Please design the lengthwise stiffener for a welded steel table. Two go into each table, 600 a year.

The top is a 25 mm plate with 28 mm bores on a 100 mm grid. Each stiffener runs under it midway between two rows of bores, so the nearest bore edge is 36 mm from its centreline. It ends against two end plates 1950 mm apart, which reach 175 mm below the top's underside. Each end plate has a 28 mm bore on the stiffener's line, 75 mm below that underside; it may be blocked.

Three cross ribs, 10 mm thick and 135 mm high, pass at the middle and 500 mm to either side. They are fitted later, from below, and have slots 10.4 mm wide and 68 mm deep in their upper edges.

A 500 kg load may stand on one foot between two cross ribs. The table is stress-relieved after joining.

The stiffener has to carry a point load over 500 mm and let three ribs cross it. A flat strip on edge does both. It is laser-cut from 10 mm S355, which welds well to the table's plates and needs no further machining.

It is 1950 mm long, to meet both end plates, and 135 mm high, level with the cross ribs. Three slots open downward, because the cross ribs come from below. They are 10.4 mm wide, which leaves 0.2 mm a side, and 68 mm deep. Two slots of 68 mm make 136 mm for a height of 135, so both ribs reach the top before the slots bottom.

The weak section is the 67 mm left above a slot. Even if the full span moment of 4905 N × 500 mm / 4 = 613 N m acted there, stress would be 613,000 / 7480 = 82 MPa, far below the steel's 355 MPa yield.

The model, in CadQuery:

```python
"""Long rib, drawn lying flat: +Y points up to the table top, and the slots open to -Y. The origin is at the middle of its length and height."""

import cadquery as cq

TABLE_L = 2000
TABLE_T = 25
RIB_H, RIB_T, RIB_SLOT = 135, 10, 10.4
CROSS_RIB_X = (-500, 0, 500)
side = TABLE_L
slots = CROSS_RIB_X
edge = -1

plate = cq.Workplane("XY").rect(side - 2 * TABLE_T, RIB_H).extrude(RIB_T)
cutters = (
    cq.Workplane("XY")
    .pushPoints([(x, edge * RIB_H / 2) for x in slots])
    .rect(RIB_SLOT, RIB_H + 1)
    .extrude(RIB_T)
)

result = plate.cut(cutters)
```
